Two whip aerials and an emergency stop box need a place at the top rear of a robot's tube frame; 12 a year.

The datum is the axis of a 25.4 mm aluminium cross tube. Its ends meet two rails whose inner faces are 265 mm apart. The frame is painted after welding.

Each aerial has an M12 stem, 20 mm long, with a nut beneath, and they should stand at least 200 mm apart. The stop box is 64 mm wide, 54 mm deep and 46 mm high, with two M5 threads in its top, 46 mm apart. It hangs with its button facing aft, must clear the tube, and nothing may reach past its rear face. Keep aerials and box on one line, 45 mm aft of the tube's axis.

People will lean on the box: allow 200 N downward. Rain and hose water must not matter.

One flat plate can hold all three: aerials on top, the stop box beneath. It is 254 x 80 mm and lies on the tube, to which it is welded, so it is 6061 like other welded frame parts. The length leaves 5.5 mm to each rail.

The plate starts 8 mm ahead of the tube's axis, which leaves room for the seam, and ends flush with the back of the stop box at 72 mm. The box's front then clears the tube by 5 mm.

The aerials' 12.5 mm holes are 224 mm apart, near the ends. Two 5.5 mm holes between them take the box's screws from above.

A hand leaning with 200 N on the box's rear edge, 72 mm from the tube's axis, bends the 4.76 mm plate with 14 N m. Even if only 100 mm of its length resisted, that would be 38 MPa, which is low even beside a weld. An M12 stem of 20 mm still has room for its nut. Corners are rounded to 10 mm, and everything is cut by laser.

The model, in FreeCAD:

```python
"""Aerial shelf.

The origin is the middle of the plate's underside, with +Y aft and +Z up; the tube's axis lies at y = -32, z = -12.7.
SHELF_Y and FITTINGS_Y are places along the robot, where the tube's axis is at 360.
"""

import FreeCAD as App
import Part
from FreeCAD import Vector

PLATE_T = 4.76
CLEAR = {3: 3.4, 4: 4.5, 5: 5.5, 6: 6.6, 8: 9, 10: 11}  # ISO 273 clearance holes
AERIAL_HOLE_D = 12.5
SHELF, SHELF_Y = (254, 80), 392
AERIAL_X, FITTINGS_Y = 112, 405
STOP_SCREW_X = 23

shelf = Part.makeBox(*SHELF, PLATE_T, Vector(-SHELF[0] / 2, -SHELF[1] / 2, 0))
corners = [e for e in shelf.Edges if e.BoundBox.ZLength > PLATE_T / 2]
shelf = shelf.makeFillet(10, corners)

holes = []
for d, x in ((AERIAL_HOLE_D, AERIAL_X), (CLEAR[5], STOP_SCREW_X)):
    for side in (-1, 1):
        holes.append(Part.makeCylinder(d / 2, PLATE_T + 2, Vector(side * x, FITTINGS_Y - SHELF_Y, -1)))
shelf = shelf.cut(holes)

result = shelf
Part.show(result)
```
